- One sheet of a servo motor's stator stack, which is 64 long; 114 of this sheet per motor, 1,140,000 a year.
- Inside it turns an eight-pole magnet rotor, 72.4 in diameter, at up to 3,000 rpm.
- Outside is an aluminium housing, bore 122 H6, that warms from 20 to 83 °C. The stack must not turn in it at 21.5 N m.
- A 4 mm pin at the top (90°) stands 2.4 into that bore and clocks the stack.
- Twelve coils, one on each tooth, at 0°, 30° and so on: 33 turns of wire 1.35 over its enamel, laid by a needle from the bore. Slot linings take 0.28.
- End mouldings have 2.4 mm pegs at radius 56.7, at 30, 150, 240 and 300°.

Eight poles at 3,000 rpm give 200 Hz, for which 0.5 mm M400-50A is thin enough. Over a million sheets a year call for a progressive die.

The outside is 122.17, for a shrink fit. With ±0.055 on the sheet and 0.025 on the bore, the loosest pair has 0.090 of interference. Warming by 63 K costs 122 x 11e-6 x 63 = 0.085, so the housing still grips, but only just; the pin is the reserve.

A 74 bore leaves an air gap of 0.8. The teeth are 10.4 wide. Each tooth's flux splits two ways, so the yoke needs about half of that, 5.2; behind the slots it has 5.9. The slot mouth is 3.2, for the needle.

The pin's notch, 4.1 x 2.7, and the four 2.6 mm peg holes all sit behind teeth, where the yoke is deepest.

CAD program (CadQuery, mm):

```python
"""Stator lamination."""

import math
import cadquery as cq

STATOR_BORE = 122
SHEET = 0.5
SHRINK = 0.17
STATOR_D, BORE_D = STATOR_BORE + SHRINK, 74
TEETH, TOOTH_W, SHOE_BACK, SLOT_BOTTOM, SLOT_MOUTH, SLOT_R = 12, 10.4, 38.3, 53.3, 3.2, 0.8
NOTCH_W = 4.1
NOTCH_DEEP = 2.7
PIN_R = 56.7
PIN_HOLE = 2.6
PIN_ANGLES = (30, 150, 240, 300)


def polar(r, angle):
    return r * math.cos(math.radians(angle)), r * math.sin(math.radians(angle))


def turned_by(point, angle):
    c, s = polar(1, angle)
    return point[0] * c - point[1] * s, point[0] * s + point[1] * c


HALF_PITCH = 180 / TEETH


def slot_wall(lip):
    """A slot's wall from one tooth's shoe round to the next one's, with the slot along X."""
    half = [
        turned_by(point, -HALF_PITCH)
        for point in ((SHOE_BACK, lip), (SHOE_BACK, TOOTH_W / 2), (SLOT_BOTTOM, TOOTH_W / 2))
    ]
    bottom = (SLOT_BOTTOM / math.cos(math.radians(HALF_PITCH)), 0)
    return [*half, bottom, *[(x, -y) for x, y in reversed(half)]]


def slot_cutter():
    """A slot with its mouth."""
    half_pitch = math.radians(HALF_PITCH)
    tip = SHOE_BACK * math.tan(half_pitch) - SLOT_MOUTH / 2 / math.cos(half_pitch)
    mouth = BORE_D / 2 - 2
    return (
        cq.Workplane("XY")
        .polyline([*slot_wall(tip), (mouth, SLOT_MOUTH / 2), (mouth, -SLOT_MOUTH / 2)])
        .close()
        .extrude(SHEET)
        # every corner but the four of the mouth
        .edges("|Z")
        .filter(lambda e: abs(abs(e.Center().y) - SLOT_MOUTH / 2) > 0.01)
        .fillet(SLOT_R)
    )


STATOR_PINS = [polar(PIN_R, a) for a in PIN_ANGLES]

result = cq.Workplane("XY").circle(STATOR_D / 2).circle(BORE_D / 2).extrude(SHEET)

slot = slot_cutter()
for i in range(TEETH):
    result = result.cut(slot.rotate((0, 0, 0), (0, 0, 1), HALF_PITCH + i * 360 / TEETH))

pins = cq.Workplane("XY").pushPoints(STATOR_PINS).circle(PIN_HOLE / 2).extrude(SHEET)
notch = (
    cq.Workplane("XY", origin=(0, STATOR_D / 2 - NOTCH_DEEP, 0))
    .box(NOTCH_W, NOTCH_DEEP + 0.8, SHEET, centered=(True, False, False))
    .edges("|Z")
    .fillet(0.3)
)

result = result.cut(pins).cut(notch)
```
